Where an M5 screw fixes a plastic-bodied alternator regulator to its cast aluminium bracket, a metal part must take the screw's 4,000 N past the plastic and carry 5.5 A of earth current. It stands between the bracket and the underside of a brass contact eye with a 5.7 mm hole, 7 mm above the bracket. The plastic is moulded round it in a boss of at most 12 mm diameter that ends 0.3 mm above the bracket, and must hold it before the screw is in; the air reaches 100 °C, and the yearly need is 100,000.

Current and clamp load take the same path, so I use brass, C360, turned from bar. The length is the full 7 mm, so it bears on eye and bracket while the plastic stays 0.3 mm clear. Both ends are contact faces and are faced, which costs a second set-up.

The bore is 5.3 mm, a fine clearance for M5, and the outside is 9 mm, which leaves the boss a wall of up to 1.5 mm. A groove 2 mm wide and 0.5 mm deep keys the bush in the plastic. It is also the weakest section: π/4 × (8² - 5.3²) = 28.2 mm², so 4,000 N gives 142 MPa.

The edges of both ends have 0.2 mm chamfers, except the outer edge against the eye. That one stays square, so the plastic has no feather edge there.

The model, in FreeCAD:

```python
"""Bush; z = 0 is the end against the contact eye, and the bracket is at z = -7."""

import FreeCAD as App
import Part
from FreeCAD import Vector

BORE = 5.3  # ISO 273 fine clearance for the M5 fixing screw
BUSH_D, BUSH_L, BUSH_CHAMFER = 9, 7, 0.2
BUSH_GROOVE_D, BUSH_GROOVE_W, BUSH_GROOVE_AT = 8, 2, 2  # keys it in the plastic

base = Vector(0, 0, -BUSH_L)
bush = Part.makeCylinder(BUSH_D / 2, BUSH_L, base).cut(
    Part.makeCylinder(BORE / 2, BUSH_L, base)
)

circles = [e for e in bush.Edges if isinstance(e.Curve, Part.Circle)]
bracket_edges = [e for e in circles if abs(e.Curve.Center.z + BUSH_L) < 1e-6]
eye_edges = [
    e
    for e in circles
    if abs(e.Curve.Center.z) < 1e-6 and abs(e.Curve.Radius - BORE / 2) < 1e-6
]  # square against the eye, so the plastic has no feather edge
bush = bush.makeChamfer(BUSH_CHAMFER, bracket_edges + eye_edges)

groove_base = Vector(0, 0, -BUSH_GROOVE_AT - BUSH_GROOVE_W)
groove = Part.makeCylinder(BUSH_D, BUSH_GROOVE_W, groove_base).cut(
    Part.makeCylinder(BUSH_GROOVE_D / 2, BUSH_GROOVE_W, groove_base)
)

result = bush.cut(groove)
Part.show(result)
```
